This is the frame half of a hand-held tagging gun; a cover closes it. 100,000 a year, assembled by hand from the open side, except the needle, which slides in from the nose, and the lock lever, which is put on from outside and staked.

Datum: x runs back from the nose along the needle axis, y up, z = 0 on the seam. This half lies toward -z. Sizes in mm.

- Needle: base 4 x 8 with a 1.4 key toward -z; 2.0 stem to x 14.4
- Lock pin: 3.4, at (5.6, 3), with a 2.6 tail through to the outside
- Lock lever: on that tail, outside; 5.2 wide, arm 11.5, turns 90° between stops
- T-bars: 1.1 x 10, fed down at x 15; the runner leaves below
- Rocker: pivot at (26, 0); the pawl slides there
- Strip release: under the pawl, slides back 2.2; its 3.4 x 3.2 button passes through the outer wall, at x 18.1 to 21.5 at rest, y 0
- Slider: 8 x 3.2, y 0, stud from x 90 to 48
- Feed bar: 6.8 x 2.5, y -9
- Trigger: 5 mm trunnions at (30, -17.5), swing 20°; foot lug stops at (75.6, -115.3)
- Link pin: 3, at (84, -47)
- Screws: 2.6 x 8, at (19.5, -13), (41, 17.5), (114, -9.5), (102, -106.5)
- Tether: 1.6 x 3.4, at (99.2, -118.3), 24°
- Load: 300 N on the squeezed trigger
- Drops: 1.5 m

One half locates the whole mechanism, so needle and rod share one axis and every loose part can be laid in before the cover closes. It is injection-moulded ABS, tough enough to try against the drop, with a 2 mm wall and mostly 1.2 mm ribs.

At the nose a block rises past the seam and wraps most of the needle seat. The needle can therefore be fitted and locked in the bare half. Side cores form the seat and the strip track; the other features follow the mould's pull.

Slider and feed bar run in channels with 0.2 mm of play each side, on narrow ribs instead of a full floor. The screw posts are 5.4 mm across and stand 1 mm above the seam as spigots for the cover. Their pilot holes let the screws form their own threads. A 3 mm post stops the trigger's foot lug. The 300 N squeeze meets a wall 26 mm long along the trigger's heel, braced by three ribs. A 1 mm high tongue keeps the seam flush along the back of the grip.

The part in FreeCAD (millimetres):

```python
"""Main half."""

import math
import FreeCAD as App
import Part
from FreeCAD import Vector

HALF, WALL, RIB, PLAY = 10, 2, 1.2, 0.2
DRAFT, RIB_DRAFT = 3, 0.6  # the sunken band's fine grain, etched in the mould, is drawn smooth
# Outlines run anticlockwise; a corner is (x, y) or (x, y, radius)
FRONT = [(0, 45), (0, -11, 25), (6, -25, 12), (13.5, -28.5, 6), (20, -24.5, 10), (47, -24.5, 16), (79.5, -106.5, 11), (72.5, -115, 3.5), (95, -140)]
TAIL = [(130, -140), (120, -30, 20), (123, -8, 10), (121, 1, 8), (121, 45)]
BACK = [(140, -6.5), (84, -25, 15), (113, -77, 100), (122.5, -103, 19), (98, -120, 60), (30, -133), (-20, -133), (-20, 55), (140, 55)][::-1]
NOSE_TOP = 18.5
TOP = [(150, -150), (150, -0.5), (120.3, -0.5), (118.5, 12.5), (77.5, 27.2, 180), (35, 24.6), (29, 21), (27.5, NOSE_TOP), (1, NOSE_TOP, 6.5), (-20, -150)]
FRONT_ROUND, BACK_ROUND = 2.2, 6.5
RIDGE = [(24.5, -0.2), (35, 3.8, 14), (135, 3.8), (135, 35), (24.5, 35)]
RIDGE_CENTRE, RIDGE_R, CROWN_R, CROWN_Z = (48, -180), 180, 85, 8.6  # the ridge is crowned both ways
SIDE_BAND, BAND_Z = [(15, -60), (65, -114.5), (87, -114.5, 9), (94.5, -102, 14), (61, -20, 8), (36.5, -20, 6), (15, -43)], 8.5
NOSE, NOSE_Z = [(-15, -1.5), (24, -1.5, 3), (24, 40), (-15, 40)], 2.7
FAR_NOSE_Z = 6.4
OPENING = [(28.5, -30), (66, -116.6), (75, -113.7), (80, -114.5), (86, -105), (50, -21.5), (28.5, -21.5)]  # for the trigger
PANEL_AT, PANEL, PANEL_DEPTH = (63.5, -7.7), (51, 8), 0.6
SCREWS = [(19.5, -13), (41, 17.5), (114, -9.5), (102, -106.5)]
SCREW_LENGTH = 8
SCREW_SEAT = 3
POST_D = 5.4
PILOT_D = 2
SPIGOT = 1
SOCKET_D = 7
STOP_AT, STOP_D = (75.6, -115.3), 3
HEEL_STOP, HEEL_RIBS = (44, 70), (52, 61, 70)  # a wall along the squeezed trigger's heel, and its braces
LIP, LIP_H, LIP_SPAN = 0.9, 1, (85, 125, -102, -29)  # a tongue keeps the seam flush under the palm
ANCHOR = (99.2, -118.3), 24  # the tether's knob is trapped in the butt
TRACK_X, RUNNER_SLOT, FILAMENT_SLOT, LEAD_IN = 15, 2, 0.8, 1.8
T_SLOT, T_GAP, RUNNER_Z, SEAT_Y = 10.6, 1.4, 4.4, -3.3
BLOCK_X = 8.2
BLOCK_Z = 3.6
EXIT = (9.5, 18, -30, -22.5)
EXIT_FLOOR = 6.8
NEEDLE_D = 2
NEEDLE_IN = 14.4
BASE_D = 4
BASE_LENGTH = 8
BASE_KEY, NECK_WAY, KEYWAY_Z = 1.4, 1.2, 2.7  # the base's keyway runs on under the knife, so that a neck meets only steel
LOCK_AT, LOCK_D = (5.6, 3), 3.4
LOCK_TAIL = 2.6
LOCK_STEP = 2.2
LOCK_ARM = 11.5
LOCK_W = 5.2
SWING = 20
TRIGGER_HALF = 6
HEEL = [(77.6, -115.8, 0.5), (80.5, -114.1, 0.5), (82, -93.5, 5), (52, -25, 12), (26.3, -12.3, 3.5)]
PIVOT = (30, -17.5)
TRUNNION_D = 5
STROKE = 42
LINK_PIN = (84, -47)
SLIDER_AT = (90, 0)
PIN_D = 3
LEVER_T = 3
LINK_T = 2.3
SLIDER_NOSE = 12
SLIDER_TAIL = 7
SLIDER_W = 8
SLIDER_T = 3.2
END_ROOM = 0.8
RUN = 0.15
PIN_RUN = 0.12
GATE_ROOM = 0.5  # for the stub that a gate leaves
FEED = 3.3
BAR_Y = -9
BAR_W = 6.8
BAR_T = 2.5
ROCKER_X = 26
ROCKER_POST = 2.4
ROCKER_Z = 2
ROCKER_EYE = 4.4
PAWL_W = 5.4
PAWL_Z = 2.7
PAWL_TAIL = 0.8
RELEASE = 2.2
BUTTON_X = (-7.9, -4.5)
BUTTON_W = 3.2
TETHER_T, TETHER_H = 1.6, 3.4


def heading(a, b):
    return math.degrees(math.atan2(b[1] - a[1], b[0] - a[0]))


def polar(at, length, angle):
    return at[0] + length * math.cos(math.radians(angle)), at[1] + length * math.sin(math.radians(angle))


def turned(p, about, angle):
    return polar(about, math.dist(about, p), heading(about, p) + angle)


SLIDER_END = (SLIDER_AT[0] - STROKE, 0)
CHANNEL = (SLIDER_END[0] - SLIDER_NOSE - END_ROOM, SLIDER_AT[0] + SLIDER_TAIL + GATE_ROOM)
RAIL_Z = LEVER_T / 2 + PLAY
WIRE_X, FEED_Z = ROCKER_X + FEED / 2, ROCKER_Z + 0.15
FEED_STOP = (WIRE_X + ROCKER_EYE / 2, WIRE_X + ROCKER_EYE / 2 + RIB)  # one rib stops the rocker at rest and the bar at full squeeze
SLOT_X, T_SLOT_X = [(TRACK_X - w / 2, TRACK_X + w / 2) for w in (RUNNER_SLOT, T_SLOT)]


def rounds(corners, by):
    """Centre, turn, start, middle and end of each corner's arc, in the outline grown by that much.

    Two corners make a bar with round ends about them."""
    arcs = []
    for i, corner in enumerate(corners):
        way = heading(corners[i - 1], corner)
        turn = 180 - (180 + way - heading(corner, corners[(i + 1) % len(corners)])) % 360
        out, mitre = way - 90 + turn / 2, math.cos(math.radians(turn / 2))
        if len(corner) > 2:
            radius = math.copysign(corner[2], turn)  # negative in a hollow corner
            centre = corner[:2] if len(corners) == 2 else polar(corner, -radius / mitre, out)
            points = [polar(centre, radius + by, out + k * turn / 2) for k in (-1, 0, 1)]
        else:
            centre, points = corner, [polar(corner, by / mitre, out)] * 3
        arcs.append((centre, turn, *points))
    return arcs


def outline(corners, by, z):
    """A wire of straight lines and corner radii."""
    arcs = rounds(corners, by)
    edges, last = [], arcs[-1][-1]
    for _, _, start, middle, end in arcs:
        edges.append(Part.LineSegment(Vector(*last, z), Vector(*start, z)).toShape())
        if start != end:
            edges.append(Part.Arc(Vector(*start, z), Vector(*middle, z), Vector(*end, z)).toShape())
        last = end
    return Part.Wire(edges)


def oblong(x0, x1, y0, y1):
    return [(x0, y0), (x1, y0), (x1, y1), (x0, y1)]


def pad(corners, z0, z1, spread=0, by=0):
    """Extrudes the outline, grown by that much, from z0 to z1; its sides spread by that many degrees on the way."""
    (bottom, by0), (top, by1) = sorted([(z0, by), (z1, by + abs(z1 - z0) * math.tan(math.radians(spread)))])
    if not spread:
        return Part.Face(outline(corners, by, bottom)).extrude(Vector(0, 0, top - bottom))
    faces = [Part.Face(outline(corners, b, z)) for b, z in ((by0, bottom), (by1, top))]
    low, high = rounds(corners, by0), rounds(corners, by1)
    for i, (centre, turn, start, _, end) in enumerate(low):
        flat = [Vector(*low[i - 1][-1], bottom), Vector(*start, bottom), Vector(*high[i][2], top), Vector(*high[i - 1][-1], top)]
        faces.append(Part.Face(Part.makePolygon(flat + flat[:1])))
        if start != end:
            foot, up = Vector(*centre, bottom), Vector(0, 0, 1)
            cone = Part.makeCone(math.dist(centre, start), math.dist(centre, high[i][2]), top - bottom, foot, up, abs(turn))
            cone = cone.rotated(foot, up, heading(centre, start if turn > 0 else end))
            faces.append(next(f for f in cone.Faces if isinstance(f.Surface, Part.Cone)))
    shell = Part.Shell(faces)
    if shell.Volume < 0:  # inside out
        shell.reverse()
    return Part.Solid(shell)


def disc(at, d, z0, z1, spread=0):
    """A round pad."""
    (bottom, r0), (top, r1) = sorted([(z0, d / 2), (z1, d / 2 + abs(z1 - z0) * math.tan(math.radians(spread)))])
    foot = Vector(*at, bottom)
    if not spread:
        return Part.makeCylinder(d / 2, top - bottom, foot)
    # The seam faces -x, where the trigger's stop runs into the wall
    return Part.makeCone(r0, r1, top - bottom, foot).rotated(foot, Vector(0, 0, 1), 180)


def placed(body, at, angle):
    return body.rotated(Vector(0, 0, 0), Vector(0, 0, 1), angle).translated(Vector(*at, 0))


def top_edges(body):
    return max(body.Faces, key=lambda f: f.CenterOfMass.z).Edges


def slab(corners, height, radius=0, inset=0):
    """A drafted plate with a rounded top edge, or the room that a wall of inset leaves in it."""
    plate = pad(corners, 0, height - inset, -DRAFT, -inset)
    if radius > inset + 0.5:
        plate = plate.makeFillet(radius - inset, top_edges(plate))
    return plate


def form(inset):
    """The outside of a housing half, or with inset the room inside it."""
    crown = Part.makeTorus(RIDGE_R, CROWN_R - inset, Vector(*RIDGE_CENTRE, CROWN_Z - CROWN_R), Vector(0, 0, 1))
    above_ridge = pad(RIDGE, 4 - inset, HALF + 1, 42, 0.5 * inset).cut(crown)
    body = (
        slab(FRONT + TAIL, HALF, FRONT_ROUND, inset)
        .common(slab(BACK, HALF, BACK_ROUND, inset))
        .common(slab(TOP, HALF + 1, 0, inset))
        .cut(above_ridge)
        .cut(pad(SIDE_BAND, BAND_Z - inset, HALF + 1, 55, 0.3 * inset))
        .cut(pad(NOSE, FAR_NOSE_Z - inset, HALF + 1, 36, 0.5 * inset))
    )
    if inset:
        return body.fuse(pad(OPENING, 0, BAND_Z - inset, -1)).removeSplitter()
    (x, y), reach, r = PANEL_AT, (PANEL[0] - PANEL[1]) / 2, PANEL[1] / 2
    return body.cut(pad([(x - reach, y, r), (x + reach, y, r)], HALF - PANEL_DEPTH, HALF + 1, 40))


def shared_bosses():
    """Left standing in the room: the trigger's socket, the link pin's with its brace, and the trigger's stops."""
    top = RAIL_Z + LINK_T + PLAY
    low, high = [turned(p[:2], PIVOT, SWING) for p in HEEL[2:4]]
    bosses = [disc(at, d, -z, -HALF, RIB_DRAFT)
              for at, d, z in ((PIVOT, TRUNNION_D + 3, TRIGGER_HALF + PLAY), (LINK_PIN, SOCKET_D, top), (STOP_AT, STOP_D, 0))]
    brace = pad(oblong(0, 16, -RIB / 2, RIB / 2), -top - 0.3, -HALF, RIB_DRAFT)
    bosses.append(placed(brace, LINK_PIN, heading(PIVOT, LINK_PIN) + 90))
    for corners in (oblong(*HEEL_STOP, 0, RIB), *[oblong(s - RIB, s, 0, 12) for s in HEEL_RIBS]):
        stop = pad(corners, -top - 0.3, -HALF, RIB_DRAFT).translated(Vector(0, -0.06, 0))  # less the trigger's draft
        bosses.append(placed(stop, high, heading(high, low)))
    return bosses


def strip_track(top=25):
    """The slot for the T-bars; it widens upward."""
    return pad(oblong(*T_SLOT_X, -T_GAP / 2, T_GAP / 2), -T_GAP / 2, top, RIB_DRAFT).rotated(Vector(0, 0, 0), Vector(1, 0, 0), -90)


def needle_seat():
    parts = []
    for d, w, end in ((BASE_D, BASE_KEY + PLAY, BASE_LENGTH), (NEEDLE_D, NECK_WAY, NEEDLE_IN + 0.2)):
        parts.append(Part.makeCylinder((d + 0.1) / 2, end + 20, Vector(end, 0, 0), Vector(-1, 0, 0)))
        parts.append(pad(oblong(-20, end, -w / 2, w / 2), 0, -KEYWAY_Z))
    return parts[0].multiFuse(parts[1:])


def main_outside():
    # The block stands above the seam, in front of the filament's slots, and follows the housing's outline
    (x0, y0, _), (x1, y1) = TOP[-2:]
    corners = [(0, FILAMENT_SLOT / 2), (SLOT_X[0], FILAMENT_SLOT / 2), (SLOT_X[0], NOSE_TOP), TOP[-2], (0, y0 - x0 * (y0 - y1) / (x0 - x1))]
    block = pad(corners, 0, BLOCK_Z, -DRAFT)
    edges = [e for e in top_edges(block) if e.CenterOfMass.y > 1 and e.CenterOfMass.x < SLOT_X[0] - 1]
    block = (
        block.makeFillet(0.8, edges)
        .cut(pad(oblong(BLOCK_X, 20, -5, 25), NOSE_Z, HALF, 15))
        .cut(placed(pad(oblong(-LEAD_IN, 5, -5, 5), 0, HALF, DRAFT), (SLOT_X[0], NOSE_TOP), 45))
    )
    # The lock lever's quadrant, whose walls are its stops, and two corings; the first takes its pip
    x, y = LOCK_AT[0] + LOCK_W / 2 + 0.1, LOCK_AT[1] - LOCK_W / 2 - 0.1
    return (
        form(0).mirror(Vector(0, 0, 0), Vector(0, 0, 1))
        .fuse(block)
        .cut(pad([(-5, y), (x, y, LOCK_W / 2), (x, 25), (-5, 25)], -BLOCK_Z, -HALF, RIB_DRAFT))
        .cut(pad([(5.4, 8.6, 2), (5.4, LOCK_AT[1] + LOCK_ARM, 2)], BLOCK_Z - WALL, -HALF, 1))
        .cut(pad([(11.2, 3, 1.2), (11.2, 15, 1.2)], -T_GAP / 2 - WALL, -HALF, 1))
    )


rails = (SLIDER_W / 2 + PLAY, -SLIDER_W / 2 - PLAY - RIB, BAR_Y - BAR_W / 2 - PLAY - RIB)
ribs = [(oblong(-5, SLOT_X[0], SEAT_Y, 25), 0),  # needle seat
        (oblong(SLOT_X[0] - RIB, SLOT_X[0], -21, 0), FEED_Z),  # the runner's walls
        (oblong(SLOT_X[1], SLOT_X[1] + RIB, -21, 25), FEED_Z),
        *[(oblong(SLOT_X[1], CHANNEL[0], y, y + RIB), FEED_Z) for y in ((PAWL_W + PLAY) / 2, -(PAWL_W + PLAY) / 2 - RIB)],  # guides of pawl and release
        (oblong(*FEED_STOP, BAR_Y - 2, BAR_Y + 2), RAIL_Z + PLAY),
        *[(oblong(x, x + RIB, y, rails[0] + RIB), T_GAP / 2) for x, y in ((CHANNEL[0] - RIB, rails[1]), (CHANNEL[1], rails[2]))],  # channels of slider and feed bar
        *[(oblong(CHANNEL[0] - 0.5, CHANNEL[1] + 0.5, y, y + RIB), RAIL_Z) for y in rails],
        *[(oblong(*CHANNEL, y - RIB / 2, y + RIB / 2), RAIL_Z + SLIDER_T + 0.1) for y in (SLIDER_W / 4, -SLIDER_W / 4)],
        (oblong(FEED_STOP[1], CHANNEL[1], BAR_Y - RIB / 2, BAR_Y + RIB / 2), RAIL_Z + BAR_T + 0.1)]

room = form(WALL).mirror(Vector(0, 0, 0), Vector(0, 0, 1))
for boss in shared_bosses():
    room = room.cut(boss)
for corners, top in ribs:
    room = room.cut(pad(corners, -top, -HALF, RIB_DRAFT))
room = room.cut(disc((ROCKER_X, 0), ROCKER_POST, -T_GAP / 2, -HALF, RIB_DRAFT))
for at in SCREWS:
    room = room.cut(disc(at, POST_D, 0, -HALF, RIB_DRAFT))

half = main_outside().cut(room).cut(strip_track()).cut(needle_seat())
for at, d in ((PIVOT, TRUNNION_D + PLAY), (LINK_PIN, PIN_D + PIN_RUN)):
    half = half.cut(disc(at, d, 0, -(HALF - WALL + PLAY)))
tether = pad(oblong(-TETHER_T / 2 - 0.15, TETHER_T / 2 + 0.15, -1, WALL + 0.5), 0, -(TETHER_H / 2 + 0.15))
half = half.cut(placed(tether, *ANCHOR))

# A strip along the inside of the grip's back wall
lip = (
    pad(BACK, 0, LIP_H, by=LIP - WALL)
    .cut(pad(BACK, 0, LIP_H, by=-WALL))
    .common(pad(oblong(*LIP_SPAN), 0, LIP_H))
)
half = half.fuse(lip)

for at in SCREWS:
    half = half.fuse(disc(at, POST_D, 0, SPIGOT))
    half = half.cut(disc(at, PILOT_D + 0.1, SPIGOT, SCREW_SEAT - SCREW_LENGTH - (0.6 if at[1] > 0 else 2.5), -RIB_DRAFT))
half = half.cut(pad(oblong(*SLOT_X, NOSE_TOP - 4, 25), 0, -RUNNER_Z + 0.1, -RIB_DRAFT))  # the runner's way in and out
half = half.cut(pad(oblong(*EXIT), 0, -EXIT_FLOOR, -DRAFT))
for x0, x1, w in ((SLOT_X[1] - 1, SLOT_X[1] + 2, PAWL_W + PLAY), (CHANNEL[0] - 2, CHANNEL[0] + 1, PAWL_TAIL + PLAY)):
    half = half.cut(pad(oblong(x0, x1, -w / 2, w / 2), 0, -PAWL_Z - 0.05))  # notches for the pawl
button = oblong(ROCKER_X + BUTTON_X[0], ROCKER_X + BUTTON_X[1] + RELEASE, -BUTTON_W / 2 - PLAY, BUTTON_W / 2 + PLAY)
half = half.cut(pad(button, -RUNNER_Z + 1, -HALF))
half = half.cut(disc(LOCK_AT, LOCK_D + RUN, -LOCK_STEP, HALF))
half = half.cut(disc(LOCK_AT, LOCK_TAIL + RUN, 0, -HALF))

result = half.removeSplitter()
Part.show(result)
```
